- Keeps the inner rings of two ball bearings apart on the spindle of an analyzer's carousel, and sets their preload.
- Datum: underside of the lower bearing. Both are 6004 (20 x 42 x 12 mm), at 0 to 12 and 38 to 50 mm.
- The outer rings are held apart by a spacer 26.00 mm long with a 36 mm bore.
- The inner rings must be drawn 0.02 mm closer together than the outer ones.
- The spindle is 20.01 mm across. The inner rings' shoulders are 27 mm across.
- An M8 screw clamps the stack with about 3 kN.
- It turns with the spindle at up to 25 rpm, dry, at room temperature.
- 800 a year.

Length is what matters here: 26.00 less 0.02 gives 25.98 mm. When the screw closes the inner rings onto this ring, the balls take up their play. With normal bearing clearance, more than 0.02 mm of play can be left after the press fit on the spindle, so the preload is to be tested.

I turn it from aluminium bar, facing both ends so that they are parallel. The outside is 26 mm, just inside the rings' 27 mm shoulders, so it bears on nearly their whole face and stays 5 mm clear of the outer spacer. The bore is 20.1 mm: it slides over the spindle and leaves centring to the bearings.

The section is 214 mm², so 3 kN makes 14 MPa and shortens the ring by about 0.005 mm. That adds a quarter to the 0.02 mm, which is acceptable, but the screw needs a set torque. Steel would shorten a third as much, but at this load aluminium is enough and cuts faster.

The model, in CadQuery:

```python
"""Inner spacer. z = 0 is its lower face, 12 mm above the underside of the lower bearing; SPINDLE_LOW and SPINDLE_HIGH are the bearing pair's ends, measured from the bench."""

import cadquery as cq

B6004 = (20, 42, 12)
SPINDLE_LOW = 60
SPINDLE_HIGH = 110


def ring_part(outside, bore, height):
    return cq.Workplane("XY").circle(outside / 2).circle(bore / 2).extrude(height)


def make_inner_spacer():  # 0.02 shorter than the outer one: the pair's preload
    return ring_part(26, B6004[0] + 0.1, SPINDLE_HIGH - SPINDLE_LOW - 2 * B6004[2] - 0.02)


result = make_inner_spacer()
```
